The encoder and the plugs at the rear of a servo motor need a lid that keeps out dust and splashing water and comes off for service. Heights are measured from the end shield's rear face. A spigot 93.9 mm across stands 5 mm high there, with a 1.5 mm O-ring in a groove from 1.5 to 3.5 mm. Threaded M3 holes lie at ±26 mm across and ±49.8 mm up and down from the axis. The face, whose outline the lid continues, is 108 mm across its four flats; these are 59.7 mm wide above and below and 41.7 mm wide at the sides, and a 107.3 mm round shows between them. Board, plugs and leads fill an 86 mm circle up to a height of 14.2 mm. No load acts on it except knocks in handling. Each year 3,000 are fitted.

A shallow lid with a thin roof and one precise diameter suits pressure die casting in A380. Only the seat and the joint face need turning. The bore is 94 mm wide and 6 mm deep, so it clears the 5 mm spigot and covers the O-ring; a 1 mm lead-in lets it slide over the ring without cutting it.

The lid is 19 mm high with a 2.5 mm roof. That leaves 16.5 mm inside, 2.3 mm above the tallest plug. The sides have 3° of draft for the die, and the rear edge is rounded by 2.8 mm.

The screws sit outside the seal, in a 2.5 mm lip. Their countersunk heads need 1.9 mm of it and end flush. Above the lip the body steps inwards, which leaves the heads free for the key.

CAD program (CadQuery, mm):

```python
"""Rear cover."""

import cadquery as cq

COVER_STOCK = 0.5
CLEARANCE = {3: 3.4, 4: 4.5, 5: 5.5, 6: 6.6, 8: 9}
FRAME = 108
CORE_DRAFT = 2
SHIELD_TOP_WIDTH, SHIELD_SIDE_WIDTH = 61, 43
REAR_SPIGOT_D = 94
REAR_SPIGOT_LENGTH = 5
COVER_HEIGHT, COVER_LIP, COVER_EDGE_R, COVER_DRAFT = 19, 2.5, 2.8, 3
COVER_ROOF = 2.5
COVER_D, COVER_ACROSS, COVER_RIB_WIDTH = 103, 105, 39
COVER_SCREWS = [(x, y) for x in (-26, 26) for y in (-49.8, 49.8)]
COVER_SINK_D = 6.72  # ISO 10642 M3
COVER_SEAT = [(REAR_SPIGOT_D + 2, 0), (REAR_SPIGOT_D, 1), (REAR_SPIGOT_D, REAR_SPIGOT_LENGTH + 1), (REAR_SPIGOT_D - 3, REAR_SPIGOT_LENGTH + 2.5)]


def turned(outline):
    """The solid inside an outline of diameters and heights, revolved about Z."""
    points = [(0, outline[0][1]), *[(d / 2, z) for d, z in outline], (0, outline[-1][1])]
    return cq.Workplane("XZ").polyline(points).close().revolve(360, (0, 0, 0), (0, 1, 0))


def frame_outline(across, top, side, barrel_d, root_r, edge_r):
    """The motor's cross-section: four flats, with the barrel showing in the corners between them."""
    outer = ">X or <X or >Y or <Y"
    return (
        cq.Sketch()
        .rect(top, across)
        .rect(across, side)
        .circle(barrel_d / 2)
        .clean()
        .vertices(f"not ({outer})")
        .fillet(root_r)
        .reset()
        .vertices(outer)
        .fillet(edge_r)
        .reset()
    )


def cover_casting():
    dome = (
        cq.Workplane("XY", origin=(0, 0, COVER_LIP))
        .placeSketch(frame_outline(COVER_ACROSS, COVER_RIB_WIDTH, COVER_RIB_WIDTH, COVER_D, 0.8, 3.8))
        .extrude(COVER_HEIGHT - COVER_LIP, taper=COVER_DRAFT)
        .faces(">Z")
        .edges()
        .fillet(COVER_EDGE_R)
    )
    lip = (
        cq.Workplane("XY", origin=(0, 0, -COVER_STOCK))
        .placeSketch(frame_outline(FRAME, SHIELD_TOP_WIDTH - 0.8, SHIELD_SIDE_WIDTH - 0.8, FRAME - 0.4, 1.5, 1.5))
        .extrude(COVER_LIP + COVER_STOCK, taper=CORE_DRAFT)
    )
    core = (
        turned([(REAR_SPIGOT_D - 2 * COVER_STOCK, -COVER_STOCK), (REAR_SPIGOT_D - 4 * COVER_STOCK, COVER_HEIGHT - COVER_ROOF)])
        .edges(">Z")
        .fillet(2)
    )
    return dome.union(lip).cut(core)


result = (
    cover_casting()
    .intersect(cq.Workplane("XY").box(2 * FRAME, 2 * FRAME, 2 * COVER_HEIGHT, centered=(True, True, False)))
    .cut(turned(COVER_SEAT))
    .copyWorkplane(cq.Workplane("XY", origin=(0, 0, COVER_LIP)))
    .pushPoints(COVER_SCREWS)
    .cskHole(CLEARANCE[3], COVER_SINK_D, 90)
)
```
